Each end of an extruded machine table needs a closing plate; 2,000 a year.
- Datum: y from the table's middle, z from the bench. The table's end runs from z 1 to 76 and back to y 155; behind y −136 its underside is recessed to z 3 for the feet, and the plate runs straight on at z 1 to cover that. Its front follows arcs through (−141, 1), (−144, 20), (−150, 37), (−153.7, 47), (−155, 56), (−149.1, 70.1) and (−135, 76). The plate must match it.
- M8 screws at (−138, 63), (−45, 66.5), (35, 66.5), (115, 66.5), (−128, 20), (7, 20) and (142, 20).
- Seven T-slots, 8.2 mm wide at the mouth and 15 deep, lie every 40 mm from y −105 to 135. Their mouths must run out at the end, but the 16 mm wide nuts must stay in.
- Four fingers must get under the edge near y 75 to lift the 21 kg machine.
- The same piece should fit both ends.

A flat outline with plain holes suits the laser: 5 mm S235, powder coated, with no bending or tapping. The plate is symmetrical through its thickness, so one part serves left and right.

The outline repeats the table's section at the front, top and back, so no edge stands proud there to catch a sleeve. Seven 9 mm holes clear the M8 screws.

At each slot a notch 8.2 mm wide and 15 mm deep carries the mouth through. The nuts are twice as wide, so the plate holds them in.

The hand-hold is a cut-out from the lower edge, 112 mm wide and up to z 26. That takes four fingers, and still leaves 6.5 mm of steel beside the nearest screw hole. Left as the laser cuts them, its edges would be sharp, and two hands lift the machine's 206 N on them, the one at the column's end well over half. So both edges of the cut-out, on the inner and the outer face, are rounded to 1 mm after the laser and before coating. At the faces that leaves 5.5 mm beside the same hole, and the plate still fits either end.

CAD program (OpenSCAD, mm):

```openscad
// End plate, drawn flat: x is the table's y, y is the height z over the bench, and the thickness runs along z.

$fn = 96;
eps = 0.01;

clear = 9; // M8
table_top = 76;
table_back = 155;
table_under = 1;
nose_line = [[-141, table_under], [-144, 20], [-150, 37], [-153.7, 47], [-155, 56], [-149.1, 70.1], [-135, table_top]];
slot_pitch = 40;
slot_mouth = 8.2;
slot_depth = 15;
slot_round = 1;
slot_ys = [for (k = [0:6]) -105 + slot_pitch * k];
deck_ports = concat([for (k = [1:2:5]) [slot_ys[k] + slot_pitch / 2, 66.5]], [[-138, 63]]);
leg_ports = [[-128, 20], [7, 20], [142, 20]];
table_ports = concat(deck_ports, leg_ports);
end_plate_t = 5;
end_notch = [19, 131];
end_notch_top = 26;
end_notch_corner = 2;
end_notch_round = 1; // on the hand-hold's edges, for bare fingers

// Centre of the circle through three points
function centre(a, b, c) =
    let (d = 2 * (a.x * (b.y - c.y) + b.x * (c.y - a.y) + c.x * (a.y - b.y)))
    [(a * a) * (b.y - c.y) + (b * b) * (c.y - a.y) + (c * c) * (a.y - b.y),
     (a * a) * (c.x - b.x) + (b * b) * (a.x - c.x) + (c * c) * (b.x - a.x)] / d;

// Arc from a through b towards c, without its last point
function arc(a, b, c, n = 48) =
    let (m = centre(a, b, c),
         r = norm(a - m),
         start = atan2(a.y - m.y, a.x - m.x),
         turn = atan2(c.y - m.y, c.x - m.x) - start,
         sweep = turn - 360 * round(turn / 360))
    [for (i = [0:n - 1]) m + r * [cos(start + sweep * i / n), sin(start + sweep * i / n)]];

module table_outline() {
    polygon(concat(
        [for (k = [0, 2, 4]) each arc(nose_line[k], nose_line[k + 1], nose_line[k + 2])],
        [nose_line[6], [table_back, table_top], [table_back, table_under]]
    ));
}

// The hand-hold's outline, grown by d, counterclockwise
function notch_outline(d, n = 24) =
    let (r = end_notch_corner, y = end_notch_top - r)
    concat(
        [[end_notch[0] - d, 0], [end_notch[1] + d, 0]],
        [for (i = [0:n]) let (a = 90 * i / n)
            [end_notch[1] - r + (r + d) * cos(a), y + (r + d) * sin(a)]],
        [for (i = [0:n]) let (a = 90 + 90 * i / n)
            [end_notch[0] + r + (r + d) * cos(a), y + (r + d) * sin(a)]]
    );

// The hand-hold, flared at both faces to round its edges
module notch(steps = 16) {
    r = end_notch_round;
    flare = [for (i = [0:steps]) let (a = 90 * i / steps) [r * (1 - cos(a)), r * (1 - sin(a))]];
    // [height, growth] of each section
    sections = concat(
        [[-eps, r]],
        flare,
        [for (i = [steps:-1:0]) [end_plate_t - flare[i][0], flare[i][1]]],
        [[end_plate_t + eps, r]]
    );
    n = len(notch_outline(0));
    m = len(sections);
    polyhedron(
        points = [for (s = sections) for (p = notch_outline(s[1])) [p.x, p.y, s[0]]],
        faces = concat(
            [[for (i = [0:n - 1]) i]],
            [for (j = [0:m - 2]) for (i = [0:n - 1]) let (k = (i + 1) % n)
                [j * n + i, (j + 1) * n + i, (j + 1) * n + k, j * n + k]],
            [[for (i = [n - 1:-1:0]) (m - 1) * n + i]]
        ),
        convexity = 4
    );
}

difference() {
    linear_extrude(end_plate_t, convexity = 10)
        difference() {
            table_outline();
            for (y = slot_ys)
                translate([y, table_top])
                    offset(r = slot_round)
                        square([slot_mouth - 2 * slot_round, 2 * (slot_depth - slot_round)], center = true);
            for (p = table_ports)
                translate(p)
                    circle(d = clear);
        }
    notch();
}
```
